This piece is the floor and the moulded plinth of a painted wooden box. Datum: the centre of the board, x across the box, y along it.

- A glued frame of maple walls, 9 mm thick and 200 x 290 mm outside, stands on top. Its grain runs horizontally.
- The frame's lower edges have pilots 12 mm deep for countersunk 2.5 x 20 wood screws, with 5 mm heads, at (0, ±140.5) and (±95.5, ±100).
- Four feet have tenons 6.8 mm in diameter and 6.5 mm long, at (±97.5, ±142.5).
- The lid overhangs the walls by 5 mm. Its edge has a 1.5 mm nose, a 0.5 mm fillet and a 5 mm cove; the plinth should match it and stand out further.
- It carries 30 N of contents when the box is lifted by its walls.
- Rooms at 35 to 60% humidity, so wood holds 7 to 11% moisture.
- Room: 250 x 350 mm.
- 200 a year, with no special cutters.

A visible moulding wants solid wood, so the base is maple, three boards edge-glued, with the grain along the box and black paint. It is 222 x 312 mm, 11 mm beyond the walls all round.

Across the grain maple moves about 1.4% here, or 2.7 mm over the 191 mm between the long walls' screws. Fixed holes there would split the board or strain the frame. The two end-wall holes are round and keep it central; the other four are slots with 3 mm of travel across the grain. All are countersunk from below.

The 9.5 mm thickness leaves nearly 11 mm of each screw in the wall, short of the pilot's end. It also leaves 2.5 mm of wood above the feet's blind sockets, which are 7 mm wide and 7 mm deep.

A router cuts holes and slots from below, then the moulding from above, with stock cutters for nose and cove.

The model, in OpenSCAD:

```openscad
// Base.

$fn = 96;

BODY_W = 200;
BODY_L = 290;
WALL_T = 9;
NOSE_R = 1.5;
FILLET_H = 0.5;
COVE_R = 5;
MOULDING_H = 7.5;
BASE_T = 9.5;
BASE_OVERHANG = 11;
BASE_STEP = 8;
FOOT_INSET = 13.5;
SOCKET_D = 7;
SOCKET_DEPTH = 7;
SCREW_PITCH = 200;
CLEAR_D = 3;
SINK_D = 5.4;
SLOT_TRAVEL = 3;
BASE_W = BODY_W + 2 * BASE_OVERHANG;
BASE_L = BODY_L + 2 * BASE_OVERHANG;
COVE_Z = 2 * NOSE_R + FILLET_H;
FEET = [for (j = [-1, 1], i = [-1, 1]) [i * (BASE_W / 2 - FOOT_INSET), j * (BASE_L / 2 - FOOT_INSET)]];
END_SCREW_XS = [0];
LONG_SCREW_XS = [-SCREW_PITCH / 2, SCREW_PITCH / 2];
FIXED_SCREWS = [for (j = [-1, 1], x = END_SCREW_XS) [x, j * (BODY_L - WALL_T) / 2]];
SLOT_SCREWS = [for (i = [-1, 1], y = LONG_SCREW_XS) [i * (BODY_W - WALL_T) / 2, y]];
eps = 0.01;

// Points from angle a0 to a1 in n steps, both ends included
function arc(centre, r, a0, a1, n) =
    [for (k = [0:n]) let (a = a0 + (a1 - a0) * k / n) centre + r * [cos(a), sin(a)]];

// The noses are at -width and width; from the step inward the height is top.
module moulding_section(width, step, top) {
    cove_drop = COVE_Z + COVE_R - MOULDING_H;
    nose = arc([NOSE_R - width, NOSE_R], NOSE_R, 270, 90, 48);
    cove = arc([NOSE_R - width, COVE_Z + COVE_R], COVE_R, -90, -asin(cove_drop / COVE_R), 24);
    half = concat(
        [[0, 0]],
        nose,
        cove,
        [[step - width, MOULDING_H], [step - width, top], [0, top]]
    );
    for (m = [0, 1])
        mirror([m, 0]) polygon(half);
}

// Countersunk from below; travel lengthens the hole along x
module screw_hole(travel = 0) {
    sink_h = (SINK_D - CLEAR_D) / 2;
    hull()
        for (i = [-1, 1])
            translate([i * travel / 2, 0, -eps])
                cylinder(h = BASE_T + 2 * eps, d = CLEAR_D);
    hull()
        for (i = [-1, 1])
            translate([i * travel / 2, 0, -eps])
                cylinder(h = sink_h + eps, r1 = SINK_D / 2 + eps, r2 = CLEAR_D / 2);
}

difference() {
    // The grain runs along the box. The blank is three edge-glued boards, drawn as one
    intersection() {
        rotate([90, 0, 0])
            linear_extrude(height = 2 * BASE_L, center = true)
                moulding_section(BASE_W / 2, BASE_STEP, BASE_T);
        rotate([90, 0, 90])
            linear_extrude(height = 2 * BASE_L, center = true)
                moulding_section(BASE_L / 2, BASE_STEP, BASE_T);
    }

    for (p = FEET)
        translate([p[0], p[1], -eps])
            cylinder(h = SOCKET_DEPTH + eps, d = SOCKET_D);

    for (p = FIXED_SCREWS)
        translate(p) screw_hole();

    // Countersunk slots let the base swell and shrink across its grain
    for (p = SLOT_SCREWS)
        translate(p) screw_hole(SLOT_TRAVEL);
}
```
